The lead of a number plate lamp runs past a hard plastic step on the back of a vehicle's handle and would tap against it on rough roads. Something has to quieten that contact.

- Flat, nearly upright face, 52.5 mm long and 9.5 mm high.
- A rim stands 2.8 mm in front of the lower 4 mm of that face.
- No load but the lead's own weight.
- Put on by hand before the lamp is fitted; no holes in the face.
- Damp cavity, -30 to +80 °C.
- 40,000 a year.

A strip of soft self-adhesive foam does this with no tool beyond a steel-rule die and no change to the plastic. I use closed-cell EPDM, which doesn't soak up water in a damp door.

The strip is 48 mm long, so it covers most of the face's length and still leaves some room for placing it by hand. At 5.5 mm high it stands almost wholly above the rim, and at 2 mm thick its lowest 0.5 mm slips behind the rim. The corners are rounded by 0.5 mm, as sharp ones lift first.

The model, in OpenSCAD:

```openscad
// Foam pad.

$fn = 96;

ROOT_R = 0.5;
PAD_W = 48;
PAD_H = 5.5;
PAD_T = 2;

linear_extrude(PAD_T)
    offset(r = ROOT_R)
        square([PAD_W - 2 * ROOT_R, PAD_H - 2 * ROOT_R], center = true);
```
